The arm of an outdoor lamp ends in a tube pointing straight down, 11.1 mm outside and bored 9.6 mm for a depth of 6 mm. A piece is needed to finish that end neatly, as the joint is seen from below, and to hold a hook. From the tube's end face and axis: the hook's 3.8 mm wire has a straight root that starts 1.8 mm forward and 11.2 mm down, and leaves forwards at 40° below level. The hook curls back under the axis, and its tip stands 8 mm behind the axis at its inner edge, 23.8 mm down. A 4 mm wire link must pass between that tip and this piece. The hook carries 50 N on the axis. 10,000 pieces a year.

A solid turned plug suits this, in S235 steel so that it brazes to both tube and hook. Its 9.5 mm spigot goes 5 mm into the tube with 0.1 mm of brazing gap, and the body below matches the tube's 11.1 mm.

A raised ring, 15 mm across and 2.4 mm high, sits right under the joint. It overhangs the tube by 1.9 mm and hides the braze line from below.

The body is 19 mm long. This leaves 2 mm of metal under the hook's hole and a gap of about 5.5 mm to the hook's tip, enough for the 4 mm link.

The hole is 3.9 mm, blind, and runs 4.9 mm deep along its centre line. Because it enters a round side on a slant, it is drilled in a jig.

CAD program (FreeCAD, mm):

```python
"""Hook fitting."""

import FreeCAD as App
import Part
from FreeCAD import Vector
from math import cos, radians, sin

GAP = 0.1  # brazing gap, across a spigot
EDGE = 0.3  # broken edges
TUBE_D = 11.112
SOCKET_D = 9.6  # the gooseneck's ends are drilled round and to size after bending
FITTING_PIN = 5
RING_D, RING_H, RING_R, RING_SLOPE, FITTING_L = 15, 2.4, 0.7, 20, 19
HOOK_WIRE, HOOK_R, HOOK_DROP = 3.8, 10, 3.7
HOOK_ROOT = 40
HOOK_PIN = 6
HOOK_START = Vector(sin(radians(HOOK_ROOT)), 0, cos(radians(HOOK_ROOT))) * HOOK_R
HOOK_WAY = Vector(cos(radians(HOOK_ROOT)), 0, -sin(radians(HOOK_ROOT)))


def fitting_profile():
    """The corners below the raised ring's round edge, three points on that edge, and the corners above it."""
    r, pin, slope = TUBE_D / 2, (SOCKET_D - GAP) / 2, radians(RING_SLOPE)
    flank, half = RING_D / 2 - RING_R * (1 - sin(slope)), RING_R * cos(slope)
    return ([(r - EDGE, -FITTING_L), (r, EDGE - FITTING_L), (r, -RING_H)],
            [(flank, -RING_H / 2 - half), (RING_D / 2, -RING_H / 2), (flank, half - RING_H / 2)],
            [(r, 0), (pin, 0), (pin, FITTING_PIN - EDGE), (pin - EDGE, FITTING_PIN)])


below, edge, above = fitting_profile()
corners = [edge[-1], *above, (0, FITTING_PIN), (0, -FITTING_L), *below, edge[0]]
outline = Part.makePolygon([Vector(x, 0, z) for x, z in corners])
ring_edge = Part.Arc(*[Vector(x, 0, z) for x, z in edge]).toShape()
profile = Part.Face(Part.Wire(outline.Edges + [ring_edge]))
body = profile.revolve(Vector(0, 0, 0), Vector(0, 0, 1), 360)

socket_start = HOOK_START - HOOK_WAY * HOOK_PIN - Vector(0, 0, FITTING_L + HOOK_DROP)
socket = Part.makeCylinder((HOOK_WIRE + GAP) / 2, 2 * HOOK_PIN, socket_start, HOOK_WAY)

result = body.cut(socket)
Part.show(result)
```
